- Moving iron of a circuit breaker's trip actuator. A permanent magnet holds it; a current pulse weakens the hold, and a spring throws it 10 mm forward.
- Datum: the steel yoke's outer front face, z rearward.
- Yoke wall: z = 0 to 2, with a 10 mm hole that the plunger passes.
- Coil former: bore 10.1 mm at its narrowest.
- Magnetic pole: a flat ring at z = 14, 5.5 inside and 9.9 outside. Hold wanted: about 55 N.
- Spring: 5.2 mm outside, 35 N when held. It needs 21 mm of length then, and its rear end rests at z = 28.
- A 3 mm bronze rod runs through the axis, and must move with the plunger.
- 4,000 a year.

The flux must enter from the yoke and leave through the pole ring, so the plunger is soft, free-cutting steel. It is turned from bar, reamed and zinc-plated.

At 9.9 mm it slides in both bores. Held, it runs from z = -0.7 to 14, so it fills the yoke's hole completely and meets the pole flat. Inside its 0.3 mm chamfer the ring of contact is 44 mm²; for 55 N it needs about 1.8 T, which is near the limit of soft steel.

Only 14 mm lie between the pole face and the spring's rear seat, and the spring needs 21. A counterbore 5.5 mm wide and 7 mm deep takes the rest. It matches the pole's bore, so no contact area is lost.

Ahead of it, 7.7 mm of 2.97 mm bore grip the rod by a press fit.

The part in build123d (millimetres):

```python
"""Actuator plunger."""

from build123d import *

CUT, ADD = Mode.SUBTRACT, Mode.ADD
O = Vector(0, 0)
PLUNGER_D = 9.9


def outline(*corners):
    """A face through corners (x, y); a corner (x, y, r) is rounded."""
    corners = [(c.X, c.Y) if isinstance(c, Vector) else c for c in corners]
    if sum(a[0] * b[1] - a[1] * b[0] for a, b in zip(corners, corners[1:] + corners[:1])) < 0:
        corners.reverse()
    with BuildSketch() as sketch:
        Polygon(*[c[:2] for c in corners], align=None)
        for x, y, r in (c for c in corners if len(c) == 3 and c[2]):
            fillet(sketch.vertices().sort_by_distance((x, y, 0))[0], r)
    return sketch.face()


def disc(at, d):
    return Pos(Vector(at)) * Face(Wire.make_circle(d / 2))


def prism(plane, faces, depth, draft=0, mode=ADD):
    """In a part: extrudes faces from a plane; with draft they narrow on the way."""
    faces = [plane * f for f in (faces if isinstance(faces, list) else faces.faces())]
    way = plane.z_dir * (1 if depth > 0 else -1)
    return extrude([f if f.normal_at().dot(way) > 0 else -f for f in faces], abs(depth), taper=draft, mode=mode)


def along_z(faces, z0, z1, draft=0, mode=ADD):
    """Faces in (x, y)."""
    return prism(Plane.XY.offset(z0), faces, z1 - z0, draft, mode)


def spun(*corners, mode=ADD):
    """In a part: revolves the half section (radius, z) about z."""
    return revolve(Plane.XZ * outline(*corners), Axis.Z, mode=mode)


def stepped(start, *steps, bore=0, edge=0.4):
    """In a part: a turned bar along z from start, in steps (diameter, end), with both ends chamfered."""
    ends = [start] + [z for _, z in steps]
    rim = [(d / 2, z) for (d, _), a, b in zip(steps, ends, ends[1:]) for z in (a, b)]
    (r0, z0), (r1, z1) = rim[0], rim[-1]
    return spun((bore / 2, z0), (r0 - edge, z0), (r0, z0 + edge), *rim[1:-1], (r1, z1 - edge), (r1 - edge, z1), (bore / 2, z1))


POLE_FACE = 14
FIRING_SEAT = 7
PLUNGER_TIP = -2.2
ROD_SEAT = 2.97

with BuildPart() as plunger:
    stepped(PLUNGER_TIP + 1.5, (PLUNGER_D, POLE_FACE), bore=ROD_SEAT, edge=0.3)
    along_z(disc(O, 5.5), FIRING_SEAT, POLE_FACE, mode=CUT)  # takes a long firing spring, which loses less force over the stroke than a short one: it falls from 35 N to about 11

result = plunger.part
```
